Design the skin of a small aircraft's rudder, which swings 25 degrees each way about an upright hinge line. Measured from that line, the fixed fin ends 12 mm ahead with 17 mm of clear half width inside. The propeller turns about 400 mm behind. The deck below and a rib above leave 773 mm of height. At each end an 8 mm square bar lies on the hinge line and reaches about 10 mm into the rudder, where a separate end rib, 9.5 mm thick and glued inside the skin, grips it. An M4 cap screw, put in from port on the hinge line, passes through rib and bar and draws the grip tight. The rudder must go on and come off from behind with both bars left in place. At 160 km/h it sees about 200 N of side force and 11 N m of twist. It stands in rain. Ten a year.

One sheet wrapped round the nose and joined at the trailing edge makes a closed tube, which is stiff in twist as long as its sides stay flat. With about 3,950 mm2 enclosed, 11 N m puts only 3 MPa into 0.46 mm sheet. But in that sheet the flat sides, 221 mm wide and unsupported over the whole height, buckle in shear at about 1.5 MPa. The side force, spread between the two ends, also bends the rudder with 19 N m and presses one side with up to 15 MPa, where it buckles at about 2 MPa. So such a skin wrinkles in flight and loses stiffness. I therefore make the sheet 1.0 mm thick: twist then gives 1.4 MPa against 7, and bending 7 MPa against 10. The skin weighs 1.0 kg, about 0.55 kg more than in the thin sheet. The extra thickness lies inside, so I ask the end ribs' designer to trim them to suit, by 0.54 mm round the nose and 0.35 mm at their rear end, 80 mm behind the hinge. I use 5052, laser-cut and rolled, with the trailing edge glued so that no rivets stand in the air. The sides meet there at 8 degrees and have no flat to glue, so I fill the last 10 mm between them with thickened epoxy, laid in before they are clamped together. The model below shows the sheet without its glue.

The nose is a 16 mm radius about the hinge line. It clears the fin's rear edges by almost 5 mm, and the gap stays the same at every angle. The sides then run straight to the trailing edge, 222 mm behind the hinge. The skin is 766 mm high and clears the deck and the upper rib.

For the bars and the heads of their screws, I cut most of the nose and a little of one side away over the last 10 mm at each end. The rudder can then slide forward onto them.

The part in CadQuery (millimetres):

```python
"""Rudder skin, drawn about the hinge line at mid height: x aft, y to starboard, z up.

RUDDER_HINGE and RUDDER_END are measured aft from the aircraft's nose, RUDDER_Z up from the ground it stands on.
"""

import math
import cadquery as cq

SIDES = (1, -1)  # upper end, lower end
BOND = 0.1  # half the glue line at the trailing edge; thickened epoxy, not drawn, fills the last 10 mm between the sides
SKIN_T = 1.0  # keeps the flat sides from buckling
BAR = 7.938
END_RIB_T = 9.53
RUDDER_HINGE = 5590
RUDDER_END = 5812
RUDDER_R = 16
RUDDER_Z = (1680, 2446)


def sin(degrees):
    return math.sin(math.radians(degrees))


def cos(degrees):
    return math.cos(math.radians(degrees))


def block(x, y, z):
    return cq.Workplane(origin=(min(x), min(y), min(z))).box(
        abs(x[1] - x[0]), abs(y[1] - y[0]), abs(z[1] - z[0]), centered=False
    )


radius = RUDDER_R
chord = RUDDER_END - RUDDER_HINGE
length = RUDDER_Z[1] - RUDDER_Z[0]

edge = SKIN_T + BOND
half = math.degrees(math.asin(radius / math.hypot(chord, edge)) - math.atan2(edge, chord))
inner = radius - SKIN_T
inner_end = (chord - SKIN_T * sin(half), edge - SKIN_T * cos(half))

# Round the hinge at the origin, from the trailing edge on +x and back to it, then back along the inside
skin = (
    cq.Workplane("XY")
    .moveTo(chord, edge)
    .lineTo(radius * sin(half), radius * cos(half))
    .threePointArc((-radius, 0), (radius * sin(half), -radius * cos(half)))
    .lineTo(chord, -edge)
    .lineTo(inner_end[0], -inner_end[1])
    .lineTo(inner * sin(half), -inner * cos(half))
    .threePointArc((-inner, 0), (inner * sin(half), inner * cos(half)))
    .lineTo(*inner_end)
    .close()
    .extrude(length / 2, both=True)
)
for end in SIDES:  # the bar comes in through the nose, and its screw from port
    skin = skin.cut(
        block((-2 * radius, 4), (-2 * radius, BAR / 2 + 0.5), (end * (length / 2 - END_RIB_T - 0.5), end * length))
    )

result = skin
```
